The stator of a ten-pole servo motor is a wound star of teeth inside a stacked ring. This is one sheet of that ring, which closes the magnetic path and passes torque and heat to the housing.

- Teeth: twelve, 30° apart, 11.00 mm wide, with flat ends 54.5 mm from the axis and their corners rounded to 0.5 mm. The wound star is pushed in axially and must sit without play.
- Winding space: keep clear up to 52.5 mm from the axis, measured along each tooth.
- Housing: aluminium, bore 120 H6, heated to 160 °C for assembly. The stack must be centred by it when cold; a bond helps when hot.
- Peak torque on the whole stack: 13.8 N m.
- Field frequency: up to 250 Hz.
- Stack: 37 mm high, joined along its outside without standing proud.
- Needed: 2,960,000 a year.

At nearly three million a year, with a field of up to 250 Hz, the sheet is stamped from 0.5 mm M400-50A in a progressive die.

Each tooth's flux splits two ways in the ring, so the ring needs at least half the tooth's width, 5.5 mm. It has 5.7 mm between the teeth. The inside is twelve flats at 52.5 mm, each with a notch about 2 mm deep. The notches are 10.98 mm wide and end at 54.48 mm, which makes the teeth 0.02 mm tight.

The outside is 120.1 mm, 0.1 mm over the housing's bore. A punched edge does not hold the js7 limit that this shrink fit needs, so the rim is blanked over size and ground after the stack is welded.

Six grooves take the weld seams about 1 mm below the rim. They lie behind teeth, where the flux divides and the ring carries least along its length.

CAD program (CadQuery, mm):

```python
"""Stator lamination."""

import math
import cadquery as cq

FRAME_BORE = 120
SLOTS = 12
SHEET = 0.5
HALF_SLOT = 180 / SLOTS
STATOR_TIGHT = 0.1
TOOTH_W = 11
SLOT_BACK = 52.5
TOOTH_END = 54.5
TOOTH_TIGHT = 0.02
WELD_GROOVE_D = 3


def slope(angle):
    return math.tan(math.radians(angle))


def polar(radius, angle):
    return radius * math.cos(math.radians(angle)), radius * math.sin(math.radians(angle))


def turn(corner, angle):
    """A corner (x, y) turned about the axis."""
    c, s = polar(1, angle)
    return corner[0] * c - corner[1] * s, corner[0] * s + corner[1] * c


WELD_GROOVES = [polar(FRAME_BORE / 2 + WELD_GROOVE_D / 6, 30 + 60 * k) for k in range(6)]


def round_stator(corners, start):
    return [turn(corner, start + 2 * HALF_SLOT * k) for k in range(SLOTS) for corner in corners]


def yoke_bore():
    """The inside of the yoke, with a notch for each tooth."""
    flank = (TOOTH_W - TOOTH_TIGHT) / 2
    notch = [
        (SLOT_BACK, -flank),
        (TOOTH_END - TOOTH_TIGHT, -flank),
        (TOOTH_END - TOOTH_TIGHT, flank),
        (SLOT_BACK, flank),
    ]
    between = (SLOT_BACK, SLOT_BACK * slope(HALF_SLOT))
    # the corners between the teeth stay sharp
    sharp = math.hypot(*between)
    return (
        cq.Workplane("XY")
        .polyline(round_stator([*notch, between], 0))
        .close()
        .extrude(SHEET)
        .edges("|Z")
        .filter(lambda e: abs(math.hypot(e.Center().x, e.Center().y) - sharp) > 0.1)
        .fillet(0.3)
    )


def make_stator_lamination():
    grooves = (
        cq.Workplane("XY")
        .pushPoints(WELD_GROOVES)
        .circle(WELD_GROOVE_D / 2)
        .extrude(SHEET)
    )
    return (
        cq.Workplane("XY")
        .circle((FRAME_BORE + STATOR_TIGHT) / 2)
        .extrude(SHEET)
        .cut(yoke_bore())
        .cut(grooves)
    )


result = make_stator_lamination()
```
